Users cast an agarose gel on this support, lower it into a buffer tank, run it, lift it out and view it on an ultraviolet table without moving the gel. The gel must hold 20 lanes 4.5 mm apart, be 5 mm thick and run at least 50 mm, with current passing through it from front to back. The tank's seat is the datum: kerbs 1 mm high stand 60.8 mm apart front to back, side walls are 108.7 mm apart at the seat and open upward by 1 degree each, the buffer stands 10 mm deep, and a closed lid leaves 29 mm of height. Fingers should stay out of the buffer, which reaches 50 °C. Production is 3,000 a year.

Viewing through the floor decides the material: acrylic in an ultraviolet-transmitting grade, moulded in a polished tool. It must be rinsed only, as ethanol can craze it.

The channel is 105 mm wide and 60 mm long. Twenty lanes span 85.5 mm between outer centres, so almost 10 mm remains on each side. Front and back are open, because a wall there would block the current. Tape closes them while the gel is cast and sets, and comes off before the run. The floor is 2 mm thick, which leaves 3 mm of buffer over a 5 mm gel.

The side walls are 1.5 mm thick and 12 mm high. A handle 24 mm wide at its root rises from each to 28 mm, which is 18 mm above the buffer and 1 mm under the lid. The outside is 108 mm wide at the bottom and leans out by 1 degree, parallel to the tank's walls, so once it is seated the gap is about 0.3 mm a side all the way up.

The model, in CadQuery:

```python
"""Gel tray."""

import math

import cadquery as cq

DRAFT = 1
COVE = 0.7
GEL_W, GEL_L, TRAY_WALL, TRAY_FLOOR, TRAY_H = 105, 60, 1.5, 2, 12
HANDLE_W, HANDLE_H = 24, 28  # its handles rise above the tank's rim, into the lid


def flared(plane, width, height, length, z=0):
    """A bar along the plane's normal, its sides leaning out by the draft."""
    bottom = width / 2
    top = bottom + height * math.tan(math.radians(DRAFT))
    return (
        cq.Workplane(plane)
        .polyline([(-bottom, z), (bottom, z), (top, z + height), (-top, z + height)])
        .close()
        .extrude(length, both=True)
    )


def tray_channel():
    channel = flared("XZ", GEL_W, HANDLE_H, 2 * GEL_L, z=TRAY_FLOOR)
    return channel.edges("|Y").edges("<Z").fillet(COVE)


def tray_side():
    """The tray seen from its side: the low walls with the handle on top."""
    handle_top = HANDLE_W / 2 - (HANDLE_H - TRAY_H) / math.tan(math.radians(85))
    handle = (
        cq.Workplane("YZ")
        .polyline(
            [
                (-HANDLE_W / 2, TRAY_H),
                (HANDLE_W / 2, TRAY_H),
                (handle_top, HANDLE_H),
                (-handle_top, HANDLE_H),
            ]
        )
        .close()
        .extrude(GEL_W, both=True)
    )
    return (
        flared("YZ", GEL_L, TRAY_H, GEL_W)
        .union(handle)
        .edges("|X")
        .filter(lambda e: abs(e.Center().y) < HANDLE_W)
        .fillet(3)
    )


tray = (
    flared("XZ", GEL_W + 2 * TRAY_WALL, HANDLE_H, GEL_L)
    .cut(tray_channel())
    .intersect(tray_side())
)

result = tray
```
